This piece carries the flight board over the battery in a toy quadcopter. Positions are x/y from the craft's centre, y toward the nose, z above the floor, in mm.

It rests on the tray's ribs at z 39.8, 0.2 above the battery. The arms' undersides clamp it at z 41. The wall round it has corners at 0/55.7, ±19.2/52.4 (r14), ±36.9/36.8 (r6), ±36.9/24.2 (r6), ±25/9.2 (r8) and ±18.7/−26.8.

Through it pass 2 mm pegs at ±20/4, 3.4 mm arm pins at ±29.4/29.4, ±33.9/33.9 and ±17.3/−17.3, and 1.7 mm screws at ±25.5/15 and ±19.5/45.5.

The board is 1 mm thick, underside at z 44.4, with holes at ±14/−5 and ±14/39 for 1.7 × 5 mm screws. Its plug, 12 × 4 at 0/48.9, comes down with it; two blades, 5.5 wide together, reach back to y 40.4.

30,000 a year.

The clamped gap from z 39.8 to 41 fixes a plate 1.2 mm thick. I mould it in ABS, with everything drawn straight up or down. Its edge stays 0.3 mm inside the tray's wall, so it drops in without fitting.

Four posts, 3.7 mm across at the top and 3.4 mm high, lift the board to z 44.4. The screws bite 4 mm and end at z 40.4, still 0.6 mm inside the plate, so none can reach the battery.

The two pegs locate the plate in 2.1 mm holes. The arm pins get 3.7 mm holes. Round the outer front pair less than 1 mm of plate would remain, so those holes open outward as notches. The rear pair is as tight: closed, those holes would leave a strip only 0.8 mm wide outside them. They open outward too, through the same 3 mm mouths.

The nose is cut open 30 mm wide for the plug, with a 7.4 mm slot running back to y 39.7 for its blades. Six more windows take out weight between the posts and holes.

The model, in build123d:

```python
"""Frame."""

import math
from build123d import *

ROTOR_XY = 85
ARM_REACH = ROTOR_XY * math.sqrt(2)
ROTORS = {"front left": (135, 53, -1), "front right": (45, 308, 1), "rear right": (-45, 43, -1), "rear left": (-135, 319, 1)}
WALL = 1
DRAFT = 1
PLAY = 0.1
SEAM_Z = 44
PILOT_D = 1.35
CLEAR_D = 1.9
BOSS_D = 3.7
BODY_OUTLINE = [(0, 57.5, 60), (20, 54, 14), (38.6, 37.6, 6), (38.6, 23.6, 6), (26.6, 8.5, 8), (15.2, -57, 6.5), (0, -59.5, 36)]
PEG_D = 2
BELLY_LEAN, TRAY_Z, TRAY_END_Y = 10, 33, -28
FRAME_Z = 39.8
FRAME_T = 1.2
FRAME_TOP = FRAME_Z + FRAME_T
SHELL_SCREWS = [(25.5, 15, 29.5), (-25.5, 15, 29.5), (19.5, 45.5, TRAY_Z), (-19.5, 45.5, TRAY_Z)]  # x, y, height where the screw enters the tray from below
BAY_FRONT_Y = 51
FRAME_PEGS = [(20, 4), (-20, 4)]
PLUG_T = 4
PLUG_Y = BAY_FRONT_Y - PLAY - PLUG_T / 2
BOARD_Y = 17
BOARD_Z = 44.4
BOARD_HOLES = [(sx * 14, sy * 22) for sx in (-1, 1) for sy in (-1, 1)]
ROOT_SCREWS_AT = {"front": (78.7, 72.3), "rear": (95.7, 82.7)}
SPIGOT_D = 3.4


def tan(degrees):
    return math.tan(math.radians(degrees))


def post(x, y, z_tip, z_root, d, draft=DRAFT):
    """A round boss or core pin, d across at its tip and wider toward its root."""
    length = abs(z_root - z_tip)
    at = Plane((x, y, z_tip), z_dir=(0, 0, z_root - z_tip))
    return Solid.make_cone(d / 2, d / 2 + length * tan(draft), length, at) if draft else Solid.make_cylinder(d / 2, length, at)


def pilot(x, y, z_mouth, z_floor):
    """The cored hole for one of the board's screws."""
    return post(x, y, z_floor, z_mouth, PILOT_D - 0.05, 0.7)


def slab(x0, x1, y0, y1, z0, z1):
    return Solid.make_box(x1 - x0, y1 - y0, z1 - z0, Plane((x0, y0, z0)))


def outline(half, z, inset=0):
    """The face within a symmetric outline at height z. Each side moves in by inset, one number or one a side."""
    insets = list(inset) if isinstance(inset, list) else [inset] * (len(half) - 1)
    corners = [*half, *[(-x, y, r) for x, y, r in half[-2:0:-1]]]
    insets += insets[::-1]
    points = [Vector(x, y) for x, y, r in corners]
    ways = [(b - a).normalized() for a, b in zip(points, points[1:] + points[:1])]
    moved = []
    for k, point in enumerate(points):
        before, after = ways[k - 1], ways[k]
        turn = before.cross(after).Z
        if abs(turn) > 1e-6:
            moved.append((point + (after * -insets[k - 1] + before * insets[k]) / turn, corners[k][2]))
    with BuildSketch(Plane.XY.offset(z)) as plan:
        Polygon(*[(p.X, p.Y) for p, r in moved[::-1]], align=None)
        for p, r in moved:
            if r:
                fillet(plan.vertices().sort_by_distance(p)[0], r)
    return plan.sketch.face()


ARMS = [Rot(0, 0, heading) * Pos(ARM_REACH, 0, 0) for heading, blades, hand in ROTORS.values()]
ARM_KINDS = [name.split()[0] for name in ROTORS]


def on_arm(arm, x, y, z):
    return tuple(round(v, 2) for v in (arm * Pos(x, y, z)).position)


ROOT_SCREWS = [on_arm(arm, -inboard, 0, 0)[:2] for arm, kind in zip(ARMS, ARM_KINDS) for inboard in ROOT_SCREWS_AT[kind]]
SADDLE_SCREWS = ROOT_SCREWS[5::2]  # the rear arms' outer screws


def belly_plan(z, inset=0):
    return outline(BODY_OUTLINE, z, inset + (SEAM_Z - z) * tan(BELLY_LEAN))


with BuildPart() as frame:
    extrude(belly_plan(FRAME_Z, WALL + 0.3), FRAME_T, dir=(0, 0, 1))
    add(slab(-40, 40, -70, TRAY_END_Y + 1.5, FRAME_Z, FRAME_TOP), mode=Mode.SUBTRACT)
    with BuildSketch(Plane.XY.offset(FRAME_Z)):
        with Locations((0, 5)):
            with GridLocations(0, 14, 1, 4):
                RectangleRounded(20, 11, 2)
        with Locations((-17.5, 25), (17.5, 25)):
            RectangleRounded(9, 15, 2)
        with Locations((0, PLUG_Y + 4)):  # open to the nose: the battery plug and its blades come down through it
            RectangleRounded(30, 19, 2)
            RectangleRounded(7.4, 26.4, 1)
        with Locations(*[(x, y) for x, y, mouth in SHELL_SCREWS]):
            Circle(CLEAR_D / 2)
        with Locations(*[at for at in ROOT_SCREWS if at not in SADDLE_SCREWS]):
            Circle((SPIGOT_D + 0.3) / 2)
        with Locations(*[(x + math.copysign(2, x), y) for x, y in ROOT_SCREWS[1:4:2] + ROOT_SCREWS[4::2]]):  # the front arms' outer spigots and the rear arms' inner ones stand in notches
            Rectangle(4, SPIGOT_D - 0.4)
        with Locations(*FRAME_PEGS):
            Circle((PEG_D + PLAY) / 2)
    extrude(amount=FRAME_T, mode=Mode.SUBTRACT)
    for x, y in BOARD_HOLES:
        add(post(x, y + BOARD_Y, BOARD_Z, FRAME_TOP, BOSS_D))
        add(pilot(x, y + BOARD_Y, BOARD_Z, FRAME_Z), mode=Mode.SUBTRACT)

result = frame.part
```
